- Needed: a support for the cable chain that runs beside a stone-cutting machine and feeds its moving gantry.
- Datum: the outer faces of two steel legs, and the rear leg's rear face. Each leg is 180 mm wide; the second one's rear face is 1,255 mm further forward.
- The chain is 137 mm wide and 50 mm high. Its middle runs 106 mm out from the legs, with its underside 480 mm above the floor.
- The chain's fixed end has two M6 inserts in its underside, 534 mm forward of the datum, 58 and 154 mm out from the legs.
- The chain lies flat for up to 1.5 m ahead of that end; the 0.6 m that is then left bends up and back to the gantry. It can carry itself over 0.5 m.
- Loose leads and hoses come in from the rear leg to the fixed end.
- Load: about 5 kg per metre. Splashed with slurry; people reach in.
- 40 a year.

The chain needs a floor and two low walls, which is a channel. I saw 200 x 40 x 4 mm S235 channel to length and weld one flank to both legs, so no brackets are needed.

Inside it is 192 mm wide. The chain runs off centre, with 21.5 mm to the outer wall and 33.5 mm to the inner one. A 180 mm channel would leave 1.5 mm at the outer wall, which is too little: 4 mm channel has a radius of 4 mm or more inside its corners, so the chain's outer edge would ride about 1 mm up it and rub. The walls stand 36 mm above the floor, enough to guide a 50 mm chain that can still be lifted out.

The length is 1,910 mm. The rear 534 mm carries the loose leads, and 1,376 mm lies ahead of the fixed end. The last 150 mm or so of chain carries itself. The front 475 mm overhangs its leg; with the channel's own 8.5 kg/m that is 15 N m. The chain ahead of the channel, about 0.7 m with its bend, hangs on it too: at most 34 N at 0.75 m, or 26 N m. The sum of 41 N m is still little, some 11 N/mm² in the channel.

Two 6.6 mm holes take the chain's screws from below. Edges are broken 0.3 mm by hand, for fingers and cables.

The model, in OpenSCAD:

```openscad
// Y trough. x runs back from its front end to the rear leg's rear face, y from its middle towards the legs, z up from the top of its floor.

$fn = 96;
eps = 0.01;

CLEARANCE = 6.6;  // M6
EDGE_BREAK = 0.3;  // on the cut edges that a hand meets
CHAIN_HOLES = [[14, -48], [14, 48]];
TROUGH_W = 200;  // so wide that the chain clears the radius inside the outer corner
TROUGH_H = 40;
TROUGH_WALL = 4;
LEG = 180;
BED_L = 2690;
Y_RANGE = [-800, 2060];  // the gantry's travel, forward and back from GANTRY_Y
Y_TROUGH_Y = 780;
GANTRY_Y = 1290;
Y_CHAIN_AT = [196, 250, -78];
Y_CHAIN_END = GANTRY_Y + Y_CHAIN_AT[1] + (Y_RANGE[0] + Y_RANGE[1]) / 2;

// a box with all its edges chamfered
module slab(size, c = EDGE_BREAK) {
    hull()
        for (inset = [[0, c, c], [c, 0, c], [c, c, 0]])
            translate(inset)
                cube(size - 2 * inset);
}

module drill(points, d, depth) {
    for (p = points)
        translate([p[0], p[1], -depth - eps])
            cylinder(d = d, h = depth + 2 * eps);
}

module trough(length, holes = []) {
    difference() {
        union() {
            // floor
            translate([0, -TROUGH_W / 2, -TROUGH_WALL])
                slab([length, TROUGH_W, TROUGH_WALL]);
            // walls
            for (y = [-TROUGH_W / 2, TROUGH_W / 2 - TROUGH_WALL])
                translate([0, y, -TROUGH_WALL])
                    slab([length, TROUGH_WALL, TROUGH_H]);
        }
        drill(holes, CLEARANCE, TROUGH_WALL);
    }
}

lane = LEG / 2 + TROUGH_W / 2 - Y_CHAIN_AT[0];

trough(BED_L - Y_TROUGH_Y, [for (p = CHAIN_HOLES) [Y_CHAIN_END - Y_TROUGH_Y - p[0], lane + p[1]]]);
```
